A robot's cargo door swings out by 100 degrees on two hidden hinges, and this is the moving half of one. All positions are from its upright 5 mm pin, with the door shut. The door is held by two M4 screws, 4 mm inboard and 70 and 100 mm aft. Between pin and door stands the fixed edge of the opening, which reaches 42 mm from the pin and must be cleared throughout the swing. The pin's block has a slot 8.4 mm high. In it are a ball plunger, 18 mm from the pin and 106 degrees round from outboard toward aft, to hold the door open, and a 4 mm stop pin 3.4 mm outboard and 20.7 mm aft. One hinge may carry 70 N downward at the screws. Outdoors; 40 a year.

The arm has to travel round an edge that lies between its pin and the door, so it is a gooseneck centred on the pin. Its mean radius is 53 mm and its width 14 mm. The inner side runs at 46 mm and passes the fixed edge with 4 mm to spare at every angle.

It is laser-cut from 8 mm stainless 304, which fills the 8.4 mm slot with little tilt and won't rust. The same thickness gives the door's M4 screws two diameters of thread. The laser cuts only the outline, as the holes are too small to come out true through 8 mm. They are drilled: 5.1 mm for the pin, 3.3 mm for the ball, and 3.3 mm for the two M4 threads, which the model draws at 4 mm.

A straight leg joins the curve to the pin, 206 degrees round from outboard. After 100 degrees of opening it lies at 106, where its side meets the stop pin and the plunger's ball drops into a 3.3 mm hole.

That hole is the weakest section of the leg. There 70 N bends the leg over 52 mm, with 3,640 / 114 = 32 MPa, and twists it over 78 mm, with about 36 MPa of shear.

The model, in build123d:

```python
"""Hinge arm. A gooseneck that reaches round the fixed edge of the door's opening; its pin is the z axis.

x points outboard, y aft, and z = 0 is the middle of the plate.
HINGE, NECK_TAB_X and NECK_SCREW_Y are counted from the robot's middle and front; the code takes HINGE off them.
"""

import math
from build123d import *

HINGE = (262, 135)
NECK_R, NECK_W, NECK_T, NECK_ANGLE = 53, 14, 8, 206  # gooseneck
NECK_TAB_X, NECK_SCREW_Y = 258, (205, 235)
DETENT_AT = 18
DETENT_HOLE = 3.3


def polar(r, angle):
    return Vector(r * math.cos(math.radians(angle)), r * math.sin(math.radians(angle)))


tab_x = NECK_TAB_X - HINGE[0]
with BuildPart() as arm:
    with BuildSketch():
        SlotArc(Edge.make_circle(NECK_R, start_angle=95, end_angle=NECK_ANGLE), NECK_W)
        SlotCenterPoint(polar(NECK_R / 2, NECK_ANGLE), (0, 0), NECK_W)
        SlotCenterPoint((tab_x, (NECK_R + NECK_SCREW_Y[1] - HINGE[1] + 3) / 2), (tab_x, NECK_R + 1), NECK_W)
        Circle(2.55, mode=Mode.SUBTRACT)
        with Locations(polar(DETENT_AT, NECK_ANGLE)):
            Circle(DETENT_HOLE / 2, mode=Mode.SUBTRACT)
        with Locations(*((tab_x, y - HINGE[1]) for y in NECK_SCREW_Y)):
            Circle(2, mode=Mode.SUBTRACT)
    extrude(amount=NECK_T / 2, both=True)

result = arm.part
```
